- Non-return valve of a pump plunger: lets oil out and holds up to 210 bar from flowing back. It opens and shuts 200 times a second.
- Datum: the flat, hardened seat it closes on, which has a 3 mm hole.
- Above the seat is a pocket 5.2 mm wide whose flat roof lies at 5.5 mm. Oil leaves through slots in the pocket's side, from the seat up to 2 mm.
- Closing spring: 3.2 mm inside and 4 outside, between valve and roof. It needs 4.5 mm of length with the valve shut, and something to centre it.
- Lift: 0.7 mm, with a positive stop so the spring is never crushed.
- Mineral oil. Each pump has three, which makes 9,000 a year.

I make the valve a flat disc with a nipple on its back. A flat face seals wherever it lands on the seat, so it needs no exact centring as a cone would.

The disc is 5 mm across. It covers the 3 mm hole with 1 mm to spare all round, and the pocket guides it with 0.1 mm of play on each side. It is 1 mm thick, which leaves the spring its 4.5 mm.

The nipple does two jobs. At 2.8 mm it centres the spring. It ends 4.8 mm above the seat and so meets the roof after 0.7 mm of lift.

At full lift the gap round the hole is π x 3 x 0.7 = 6.6 mm², close to the hole's own 7.1 mm², so more lift would gain little.

The valve is turned from 100Cr6 bar and parted off, then hardened against the hammering. Only the seat face is ground.

The part in OpenSCAD (millimetres):

```openscad
// Delivery valve. A disc whose nipple guides the spring and limits the lift

$fn = 96;

DISC_D = 5;
DISC_T = 1;
DISC_NIPPLE_D = 2.8;
VALVE_LIFT = 0.7;
HEAD_CUP_L = 5.5;

disc = DISC_D / 2;
nipple = DISC_NIPPLE_D / 2;
top = HEAD_CUP_L - VALVE_LIFT;

rotate_extrude()
    polygon([[0, 0], [disc, 0], [disc, DISC_T], [nipple, DISC_T], [nipple, top], [0, top]]);
```
